The plastic covers of a delivery robot, and the bar that retains its battery, are screwed to small brackets on the chassis plates. One design has to serve all 16 places, upright or hanging.
- Datum: the line where the cover's seat meets the chassis plate.
- Chassis plate: two M4 threads, 16 apart, 14 behind the seat.
- Cover: one M4 screw, 13 from the plate, driven from outside. Nobody can reach behind it to hold a nut.
- Service opens the covers again and again, so the thread must last.
- Load: 100 N at the cover's screw, pushing or pulling, when somebody kicks or drags the robot.
- Splashes of mop water.
- 9,600 pieces a year.

An angle with one bend fits all sixteen places, because its holes are symmetrical and it can stand or hang. I cut it from 2 mm steel by laser, bend, tumble and zinc-plate it. One short bend line needs no tool of its own, even at 9,600 a year.

A thread cut in 2 mm would have under three turns and wear out, so the upright has a 5.4 mm hole for an M4 clinch nut, pressed in from behind. The cover's screw then pulls the nut into the sheet.

The bracket is 30 mm wide. A load of 100 N, 13 mm above the plate, bends it most across the foot's two holes, with 1,300 / (21 × 2² / 6) = 93 MPa, well under the steel's 235.

The foot is 24 mm deep with two 4.5 mm holes, far enough from the upright for a key to pass the nut. The upright ends at 22 mm, 9 mm beyond the screw.

The model, in build123d:

```python
"""Cover bracket. Drawn from its heel; a cover, or the battery's retainer, is screwed to its upright."""

from build123d import *

SIDES = (-1, 1)
CLEAR = {3: 3.4, 4: 4.5, 5: 5.5, 6: 6.6, 8: 9, 10: 10.5}  # clearance holes, by thread
CLINCH_HOLE = {3: 4.2, 4: 5.4, 5: 6.4}
COVER_RISE = 13
COVER_BRACKET, COVER_FOOT = (30, 24, 22), (8, 14)  # wide, deep, high; the foot's screws, from the middle and from the face
BRACKET_T = 2


def across(y):
    """The upright sketch plane at y: x to the right, z up, facing the front."""
    return Plane.XZ.offset(-y)


def band(points, thickness, radii, plane=Plane.XY):
    """Section of a bent sheet. The metal lies left of the points (right, if thickness is negative); radii are the inside radii."""
    line = [Vector(p) for p in points]
    ways = [(b - a).normalized() for a, b in zip(line, line[1:])]
    lefts = [Vector(-w.Y, w.X) for w in ways]
    mitres = [lefts[0], *((a + b) / (1 + a.dot(b)) for a, b in zip(lefts, lefts[1:])), lefts[-1]]
    other = [p + m * thickness for p, m in zip(line, mitres)]
    outside = [a.cross(b).Z * thickness > 0 for a, b in zip(ways, ways[1:])]
    with BuildSketch(plane) as section:
        with BuildLine():
            FilletPolyline(line, radius=[r + abs(thickness) * out for r, out in zip(radii, outside)])
            FilletPolyline(other, radius=[r + abs(thickness) * (not out) for r, out in zip(radii, outside)])
            Line(line[0], other[0])
            Line(line[-1], other[-1])
        make_face()
    return section.sketch


wide, deep, high = COVER_BRACKET
with BuildPart() as bracket:
    extrude(band([(-deep, 0), (0, 0), (0, high)], BRACKET_T, [BRACKET_T], Plane.YZ), amount=wide / 2, both=True)
    with BuildSketch(across(0)):
        with Locations((0, COVER_RISE)):
            Circle(CLINCH_HOLE[4] / 2)
    extrude(amount=BRACKET_T, mode=Mode.SUBTRACT)
    with BuildSketch():
        with Locations([(s * COVER_FOOT[0], -COVER_FOOT[1]) for s in SIDES]):
            Circle(CLEAR[4] / 2)
    extrude(amount=BRACKET_T, mode=Mode.SUBTRACT)

result = bracket.part
```
